Something must clamp a thrust bearing's inner ring against the shoulder of a ball screw, firmly enough that 1,130 N of thrust, the stall load, never loosens it.

Datum: the inner ring's free face. The screw has an M10 × 0.75 thread that reaches 5 mm beyond that face; from there a plain 9 mm shaft continues. The inner ring is 12.9 across. The bearing's seals lie 0.3 below its face, out to 16 mm, and stand still while the screw turns. All of this sits in a fixed 16 mm hole, whose mouth is 3.2 beyond the ring's face. A coupling begins at 8.2, but is fitted later.

It is tightened by hand from the shaft's end, with thread lock, and must come off again for service. Speed 600 rpm, dry indoor air, 5,000 a year.

The hole around it decides the shape. A hexagon would leave no room for a spanner, so the nut is round, 15 mm in the 16 mm hole. A slot 2.5 wide and 1 deep across its outer face takes a tube key slipped over the shaft.

It is 4 mm long, which gives just over five turns of the fine thread and leaves the slot 0.8 outside the hole, where the key can be seen to engage. At 3 N m it clamps with about 3 / (0.2 × 0.01) = 1.5 kN, more than the stall's 1,130 N.

I turn it from free-cutting steel and zinc plate it. Bearing face and thread are cut in one chucking, so the face is square and does not bend the ring. The face is wider than the inner ring but clears the seals by their 0.3 mm.

CAD program (build123d, mm):

```python
"""Lock nut. Its origin is in the face that bears on the inner ring."""

from build123d import *

EDGE = 0.3  # broken edges and lead-ins
BEARING = (10, 22, 6, 13.8)  # a 6900 at the screw's other end, not the bearing clamped here; only its 10 mm bore is used, which is also the thread's diameter
LOCK_NUT_D = 15
LOCK_NUT_L = 4
LOCK_SLOT = (2.5, 1)  # width and depth, for a slotted tube key
JOURNAL_D = BEARING[0]
UP = (Align.CENTER, Align.CENTER, Align.MIN)
DOWN = (Align.CENTER, Align.CENTER, Align.MAX)

with BuildPart() as nut:
    Cylinder(LOCK_NUT_D / 2, LOCK_NUT_L, align=DOWN)
    chamfer(nut.edges().sort_by(Axis.Z)[-1], EDGE)
    Hole(JOURNAL_D / 2)
    with Locations((0, 0, -LOCK_NUT_L)):
        Box(LOCK_NUT_D, *LOCK_SLOT, align=UP, mode=Mode.SUBTRACT)

result = nut.part
```
